Each of a lifting machine's two vacuum reservoirs is an upright steel tube, 100 mm outside, 3 mm thick and 380 mm long. This part closes its lower end airtight and fixes it to the machine's 25 mm steel floor, into which M8 holes can be tapped. The reservoirs stand side by side with their axes 108 mm apart; a side wall lies 56 mm from the outer axis, and a cross wall 82 mm in front of both. Air presses on the closed end with up to 0.1 MPa, and the reservoir weighs about 4 kg. The floor can be damp. 400 a year.

Closing and fixing can be done by one plate: the tube is welded on all round, and the plate simply has no hole under it.

The neighbours decide the outline. Across, 108 mm between axes allows 106 mm, which leaves 2 mm between the two plates and a 3 mm ledge beside the tube for the weld. There is no width there for screws, so they go in front and behind. The plate is 152 mm long, 6 mm short of the cross wall. Its two 9 mm holes are 128 mm apart, so an M8 cap head, 13 mm across, stays 7.5 mm clear of the tube for the weld and the key.

S235 of 6 mm is ample. Over the tube's 94 mm bore, full vacuum bends it with about 8 MPa. It is laser-cut with 10 mm corners, and powder coated with the welded tank.

CAD program (CadQuery, mm):

```python
"""Tank base."""

import cadquery as cq

CLEAR = {3: 3.4, 4: 4.5, 5: 5.5, 6: 6.6, 8: 9, 10: 11, 12: 13.5, 16: 17.5}  # clearance holes
WALL_T = 6

result = (
    cq.Workplane("XY")
    .box(152, 106, WALL_T, centered=(True, True, False))
    .edges("|Z")
    .fillet(10)
    .cut(
        cq.Workplane("XY")
        .pushPoints([(-64, 0), (64, 0)])
        .circle(CLEAR[8] / 2)
        .extrude(WALL_T)
    )
)
```
